A caster fork under the nose of a robotic mower swivels on this part, and drops 8 mm when the mower is lifted. Heights count from the underside of the lower bush. The fork's boss reaches from -19 to 0, with a 7.92 mm bore true from -14 to -2, and must never work loose. Above, two plain bushes of nominal 8 mm, which close slightly when pressed in, end at +26. A switch at +41.5 must see a 5 x 3 mm magnet 2 mm below it on the ground, and lose it in the drop. The wheel's axle is 34 mm behind the stem and 46 mm below the datum; at worst it passes on 75 N upward and 95 N backward. It works in wet grass and grit. 40,000 are used yearly.

The two loads bend the stem the same way at the lower bush: 75 x 34 + 95 x 46 = 6.9 N·m. On a 7.8 mm journal that is 148 MPa, under the 205 MPa at which even soft 304 yields, and drawn wire is harder. Stainless also keeps the sliding surface free of rust.

I head it from wire, because a 12 mm head on an 8 mm shank would waste most of a turned bar. The head, 2 mm thick, bears against the fork's boss from below, so the fork cannot slip off the stem when the mower is lifted.

The shank is ground to two sizes. It is 8 mm in the fork, a press fit of 0.08, and 7.8 mm above, so that it still turns and falls freely in the closed-up bushes. A 0.3 mm cone joins them. A groove of 7 mm for a standard clip lies at +34, 8 mm over the upper bush, and ends the drop. That clip is listed for shafts of 8 to 11 mm; the 7.8 mm journal leaves it a shoulder of 0.4 mm instead of 0.5, still ample for the weight of a hanging caster. The magnet sits in a pocket in the tip, whose floor stays 1.5 mm clear of the groove.

CAD program (CadQuery, mm):

```python
"""Caster stem, head down. Here z counts from the lawn: the underside of the lower bush, the brief's datum, lies at z = 76."""

import cadquery as cq

WALL = 3
DROP = 8  # how far a caster falls when it leaves the ground
CASTER_ROOF_Z = 80
STEM_D = 8
JOURNAL_D = 7.8  # 8 b11: above the fork, the stem turns and falls freely in its bushes once they are pressed in
HOLDER_H = 24
BUSH = (10, 5.5, 15, 1)
HOLDER_Z = CASTER_ROOF_Z - WALL
DROP_SENSOR_Z = 117.5

STEM_Z, STEM_SEAT_Z = 55, 68  # underside of the stem's head, middle of its press fit
STEM_HEAD, STEM_GROOVE = (12, 2), (7, 0.95)
STEM_STEP_Z = STEM_SEAT_Z + 6  # a short cone leads from the journal into the press fit here
STEM_GROOVE_Z, STEM_TOP_Z = HOLDER_Z + HOLDER_H + BUSH[3] + DROP, DROP_SENSOR_Z - 2
STEM_MAGNET = (5, 3)  # 60 mT at its sensor on the ground, 10 (off) after 5 of the drop, 5 at its end


def stem_shank():
    """The ground part of the stem, as (r, z): the fork's seat, the cone and the journal."""
    return [(STEM_D / 2, STEM_Z + STEM_HEAD[1]), (STEM_D / 2, STEM_STEP_Z), (JOURNAL_D / 2, STEM_STEP_Z + 0.3), (JOURNAL_D / 2, STEM_TOP_Z - 0.6)]


head, neck = STEM_HEAD[0] / 2, STEM_Z + STEM_HEAD[1]
stem = (
    cq.Workplane("XZ")
    .polyline([(0, STEM_Z), (head - 0.4, STEM_Z), (head, STEM_Z + 0.4), (head, neck), *stem_shank(), (STEM_D / 2 - 0.6, STEM_TOP_Z), (0, STEM_TOP_Z)])
    .close()
    .revolve(360, (0, 0, 0), (0, 1, 0))
)

# for a DIN 6799 clip 7
groove = (
    cq.Workplane("XY", origin=(0, 0, STEM_GROOVE_Z))
    .circle((STEM_D + 1) / 2)
    .circle(STEM_GROOVE[0] / 2)
    .extrude(STEM_GROOVE[1])
)
stem = stem.cut(groove)

stem = stem.faces(">Z").workplane(origin=(0, 0, STEM_TOP_Z)).hole(STEM_MAGNET[0] + 0.1, STEM_MAGNET[1])

result = stem
```
